The right wing of a drone ends in an open tip that needs closing with an upturned fin, to cut the drag of the tip vortex. At the joint the wing's section is flat below, 15 % thick and 173 mm long outside, with 1 mm skins. Inside, the last 16 mm of the skins are free of ribs, spars and tape; the skins end 121 mm behind the nose. An aileron moves ±20° behind them, and its end passes 2 mm from the joint. The joint lies 1,700 mm from the aircraft's middle, and the whole must stay within 2,000 mm. The air loads the fin with about 15 N sideways, and it gets rain, sun and knocks in the van. 60 a year.

The surface twists from flat to nearly upright while its chord shrinks from 173 to about 52 mm. A mould for that at 60 a year is hard to pay for, so it is printed in PA12, which also takes knocks well, and painted.

The fin rises about 150 mm and leans 10° outward. It ends some 1,807 mm from the aircraft's middle, well inside the limit. The bend is spread over several sections, so there is no sharp corner where wing and fin meet.

The walls are 2.3 mm. In the last 30 mm at the top the section is too thin to hollow and stays solid. Behind about two thirds of the chord it is solid too, though not for want of room: at the joint it is still about 19 mm thick there, and a hollow carried further back would save about 30 g. It would need a closed wall at the joint, because behind the skins it would otherwise open toward the aileron and let the rain in. A spigot 16 mm long with a 2.6 mm wall is glued inside the wing's skins. It stops at 66 % of the chord, ahead of the skins' rear edge, and it is open, so the powder runs out through it. Its wall lies further in than the fin's, so above and below the two overlap by only 1.2 mm at the joint. The 15 N, acting some 75 mm above the joint, load that neck with about 0.5 MPa; the step between the two walls bends it as well, which brings it to about 2 MPa, against some 45 that PA12 bears.

CAD program (CadQuery, mm):

```python
"""Right winglet. x aft, y to the right from the aircraft's middle, z up. The joint is y = 1700; there the wing's nose is at x = 84 and its underside at z = 429."""

import cadquery as cq
from math import hypot, sqrt

BOND = 0.06  # glue line
PRINT_WALL = 1.3
WING_FOIL = ((-100, 0), (-30, 0), (-20, 0), (-10, 0.45), (-5, 1.1), (-2.5, 1.8), (-1, 2.5), (0, 4.2), (1, 6.2), (2.5, 7.8), (5, 9.5), (10, 11.5),
             (20, 13.5), (30, 14), (40, 13.7), (50, 12.6), (60, 11), (70, 8.8), (80, 6.3), (90, 3.4), (100, 0))
WING_Z = 429  # underside
SKIN = 1
CORE_Z = WING_Z + SKIN
ROOT_Y, ROOT_LE, ROOT_CHORD = 635, 18, 330
TIP_Y, TIP_LE, TIP_CHORD = 1700, 84, 173
SPIGOT = 16
WINGLET = ((1720, 430, 0, 257, 166, 1), (1741, 431, 9, 258, 155, 0.95), (1762, 438, 32, 260, 139, 0.85), (1780, 456, 58, 260, 122, 0.75),
           (1790, 481, 75, 258, 105, 0.7), (1796, 513, 80, 255, 87, 0.7), (1802, 547, 80, 252, 69, 0.7), (1807, 578, 80, 249, 51, 0.7))


def blend(rows, x):
    """The other columns of rows at x, on a curve through them that never overshoots."""
    xs = [r[0] for r in rows]
    k = min(max(sum(v <= x for v in xs) - 1, 0), len(rows) - 2)
    h = xs[k + 1] - xs[k]
    t = (x - xs[k]) / h

    def rate(j, i):
        p, q = [(rows[m + 1][i] - rows[m][i]) / (xs[m + 1] - xs[m]) for m in (max(j - 1, 0), min(j, len(rows) - 2))]
        return 2 * p * q / (p + q) if p * q > 0 else 0

    return [(1 + 2 * t) * (1 - t) ** 2 * rows[k][i] + t * (1 - t) ** 2 * h * rate(k, i) + t * t * (3 - 2 * t) * rows[k + 1][i]
            + t * t * (t - 1) * h * rate(k + 1, i) for i in range(1, len(rows[0]))]


def arcs(points, count):
    """One smooth curve through the points, as count edges."""
    whole, step = cq.Edge.makeSpline(points, parameters=list(range(len(points)))), (len(points) - 1) // count
    return [whole.trim(j, j + step) for j in range(0, len(points) - 1, step)]


def foil_point(foil, chord, share, grow=0, thickness=1):
    """x and z on the inner face of a skin, at a share of the chord (negative below); grow moves it outward."""
    rows = [(sqrt(abs(u) / 100) * (1 if u > 0 else -1), h / 100) for u, h in foil]
    at = lambda s: (s * s * chord, blend(rows, s)[0] * chord * thickness)
    s = sqrt(abs(share)) * (1 if share > 0 else -1)
    (x, z), (x0, z0), (x1, z1) = at(s), at(max(s - 0.002, -1)), at(min(s + 0.002, 1))
    run = hypot(x1 - x0, z1 - z0)
    return x - grow * (z1 - z0) / run, z + grow * (x1 - x0) / run


def foil_line(foil, chord, end, grow=0, thickness=1, count=24):
    return [foil_point(foil, chord, end * (k / count) ** 2, grow, thickness) for k in range(count + 1)]


def foil_wire(foil, chord, grow=0, end=1, thickness=1):
    """A whole section from its nose at x = 0, cut off at the share end of its chord."""
    upper, lower = (foil_line(foil, chord, way * end, grow, thickness) for way in (1, -1))
    points = [cq.Vector(x, z, 0) for x, z in lower[::-1] + upper[1:]]
    return cq.Wire.assembleEdges([*arcs(points, 6), cq.Edge.makeLine(points[-1], points[0])])


def station(y):
    """The leading edge's x and the chord, inside the skin."""
    t = max(abs(y) - ROOT_Y, 0) / (TIP_Y - ROOT_Y)
    return ROOT_LE + SKIN + t * (TIP_LE - ROOT_LE), ROOT_CHORD - 2 * SKIN + t * (TIP_CHORD - ROOT_CHORD)


def section(y, z, roll, trailing, chord, thickness, grow, end=1, shift=(0, 0)):
    place = cq.Location((trailing - chord, y, z), (1, 0, 0), 90 + roll) * cq.Location((*shift, 0))
    return foil_wire(WING_FOIL, chord, grow, end, thickness).moved(place)


def room(y, z, roll, trailing, chord, thickness):
    return section(y, z, roll, trailing - 8, chord - 12, (thickness * chord - 2 * PRINT_WALL / 0.14) / (chord - 12), 0, 0.66, (0, PRINT_WALL))


def loft(wires, ruled=False):
    return cq.Workplane(obj=cq.Solid.makeLoft(wires, ruled))


straight = [(y, CORE_Z, 0, sum(station(TIP_Y)), station(TIP_Y)[1], 1) for y in (TIP_Y - SPIGOT, TIP_Y)]

above = cq.Workplane("XY", origin=(170, 1750, WINGLET[-2][1])).box(400, 400, 100, centered=(True, True, False))
hollow = loft([room(*row) for row in (straight[1], *WINGLET)]).cut(above)

spigot = loft([section(*row, -BOND, 0.66) for row in straight], ruled=True).cut(
    loft([section(*row, -BOND - 2 * PRINT_WALL, 0.6) for row in straight], ruled=True)
)

tip = loft([section(*row, SKIN) for row in (straight[1], *WINGLET)]).cut(hollow).union(spigot)

result = tip
```
